The neck of a sewer crawler's camera head is a gas-tight box, open at the back. It needs a lid that also carries the lead's socket and a gas valve.

Datum: the neck's axis at its end face, seen from behind.

- End face: 52 wide, 54 high, corners cut by 3 mm. M2.5 threads at ±22 across and ±23 up. A 1 mm sealing cord lies in a groove in this face.
- Opening: 42 mm wide, from 21 below to 18 above, its upper corners slanted from 21 out at 2 above to 16 out at 18 above. All its corners are rounded to 6.5 mm.
- A 16 mm motor ends 1 mm inside the face, 12.4 right and 12.4 below.
- Socket: 4 left, 7 above. M12 x 1 shank, 9 mm long, turned to suit the lead and then locked by a 2 mm nut inside. Its hexagon is 16 mm, with an O-ring under it.
- Valve: M8 x 1, hexagon 12 mm, with its own sealing ring.
- Gas pressure up to 0.85 bar; sewage outside. 200 a year.

Gas at 0.85 bar pushes on about 1,800 mm² inside the cord, 150 N in all or 38 N a screw. A 4 mm plate of 6061 is ample for that and stays flat on the cord.

The valve's thread wants more depth, so a 2 mm spigot stands on the inside and makes 6 mm there. It fits the opening with 0.05 mm all round and centres the lid. More would not do: the socket's 9 mm shank has 3 mm left for its 2 mm nut. One corner of the spigot is left out, because the motor's end reaches to within 1 mm of the face.

The socket gets a plain 12.2 mm hole, so it can be turned before it is locked. I place the valve 13 right and 11 above, 17.5 mm from the socket; their hexagons need 16.2. Milling from plate gives both levels and all holes.

The model, in CadQuery:

```python
"""Neck cover."""

import math

import cadquery as cq

CLEAR = {2: 2.4, 2.5: 2.9, 3: 3.4, 4: 4.5, 5: 5.5, 6: 6.6, 8: 9}
LEAD_HOLE = 12.2
VALVE_THREAD = 8
NECK_W = 52
NECK_H = 54
NECK_BEVEL = 3
NECK_COVER = 4
NECK_BAY = [(-21, -21), (21, -21), (21, 2), (16, 18), (-16, 18), (-21, 2)]
NECK_BAY_R = 6.5
NECK_COVER_SCREWS = [(y, z) for y in (-22, 22) for z in (-23, 23)]
NECK_VALVE, COVER_SPIGOT = (13, 11), 2  # the head is charged with nitrogen through its own valve
NECK_SOCKET = (-4, 7)
HEAD_M = 0.5
HEAD_PINION = 18
ROLL_TEETH = 52
ROLL_REACH = HEAD_M * (ROLL_TEETH + HEAD_PINION) / 2
ROLL_MOTOR_AT = (ROLL_REACH * math.cos(math.radians(-45)), ROLL_REACH * math.sin(math.radians(-45)))


def round_the_motor(gap):
    """The neck's bay, less the corner where the roll motor stands."""
    bay = (
        cq.Workplane("XY")
        .polyline(NECK_BAY)
        .close()
        .offset2D(-gap, "intersection")
        .extrude(-COVER_SPIGOT)
        .edges("|Z")
        .fillet(NECK_BAY_R - gap)
    )
    motor = (
        cq.Workplane("XY")
        .center(ROLL_MOTOR_AT[0] + 6, ROLL_MOTOR_AT[1] - 6)
        .rect(30, 30)
        .extrude(-COVER_SPIGOT)
        .edges("|Z")
        .fillet(8.5)
    )
    return bay.cut(motor)


cover = (
    cq.Workplane("XY")
    .rect(NECK_W, NECK_H)
    .extrude(NECK_COVER)
    .edges("|Z")
    .chamfer(NECK_BEVEL)
    .union(round_the_motor(0.05))
)
cover = (
    cover.faces(">Z")
    .workplane(origin=(0, 0, 0))
    .pushPoints(NECK_COVER_SCREWS)
    .hole(CLEAR[2.5])
    .pushPoints([NECK_SOCKET])
    .hole(LEAD_HOLE)
    .pushPoints([NECK_VALVE])
    .hole(VALVE_THREAD)
)

result = cover
```
